Servo pistons tilt a pump's swashplate by pushing on two noses, one at each end of it, so 6,000 are made a year. The nose is pressed into an 8 mm through hole in the swashplate's flat face, 53 mm from the pivot axis. With the plate upright, the piston's flat end, at least 21 mm across, stands 17 mm above that face and parallel to it. As the plate tilts by up to 17.5°, the piston end stays square to the pump's shaft, so the contact must roll and slide. The force reaches 7 kN steadily and 9 kN at peaks, in oil. A rotating plate passes 11 mm from the hole's centre on the inner side, and the case wall comes within 12 mm on the outer side.

The contact has to stay good at every angle, so the crown is a cylinder of 9 mm radius that lies along the pivot. It meets the flat piston on a line 15 to 16 mm long. At 7 kN that is about 1,350 MPa of contact pressure, which calls for a hardened surface; a ball-shaped crown would touch at a point and see far more.

I turn the nose from 16MnCr5, mill the crown, case-harden it, grind the shank and polish the crown. Over 17.5° the line wanders 2.7 mm across the crown, well within its 8 mm half width.

The body is 16 mm across, which leaves 3 mm to the rotating plate. Its shoulder sits on the swashplate's face and carries the thrust, at about 47 MPa with the plate upright. At 17.5° the 7 kN leans across the nose, and the pressure at the shoulder's edge rises to about 90 MPa, and at the 9 kN peaks to about 115 MPa, still little for the swashplate's ductile iron. The shank locates and holds, and takes the side force of up to 2.7 kN at about 60 MPa of shear. It is 7 mm long and 0.025 mm oversize, with a chamfer to start it.

A grinding wheel can't leave a sharp corner between shank and shoulder, and the radius left there would hold the shoulder off the face by up to its own size. So the shank has a turned groove beside the shoulder, 1 mm wide and 0.2 mm deep, where the wheel runs out. The shear above is counted at the groove's floor, 7.6 mm across. Between groove and chamfer, 5 mm of the shank grips the hole.

The model, in CadQuery:

```python
"""Swashplate nose. Its crown is a cylinder that lies along the pivot, the way of X.

Z = 0 is level with the pivot, 11 mm above the swashplate's flat face.
"""

import cadquery as cq

SOLE = 11
NOSE_Z, NOSE_R, NOSE_D, SHANK_D, SHANK_L, SHANK_PRESS = -3, 9, 16, 8, 7, 0.025  # the hardened noses go in after the face is lapped
SHANK_GROOVE_W, SHANK_GROOVE_H = 1, 0.2  # the grinding wheel runs out here, so that the shoulder seats on the face


def shank_outline():
    r = (SHANK_D + SHANK_PRESS) / 2
    floor, edge = r - SHANK_GROOVE_H, -SOLE - SHANK_GROOVE_W
    return [(r - 0.4, -SOLE - SHANK_L), (r, 1 - SOLE - SHANK_L), (r, edge), (floor, edge), (floor, -SOLE), (NOSE_D / 2, -SOLE)]


def turned(outline):
    """Revolves all that lies between the outline and the Z axis."""
    return (
        cq.Workplane("XZ")
        .polyline([(0, outline[0][1]), *outline, (0, outline[-1][1])])
        .close()
        .revolve(360, (0, 0, 0), (0, 1, 0))
    )


crown = (
    cq.Workplane("YZ")
    .moveTo(-NOSE_R, -SOLE - SHANK_L)
    .lineTo(NOSE_R, -SOLE - SHANK_L)
    .lineTo(NOSE_R, NOSE_Z)
    .threePointArc((0, NOSE_Z + NOSE_R), (-NOSE_R, NOSE_Z))
    .close()
    .extrude(NOSE_D, both=True)
)

nose = turned([*shank_outline(), (NOSE_D / 2, NOSE_R)]).intersect(crown)

result = nose
```
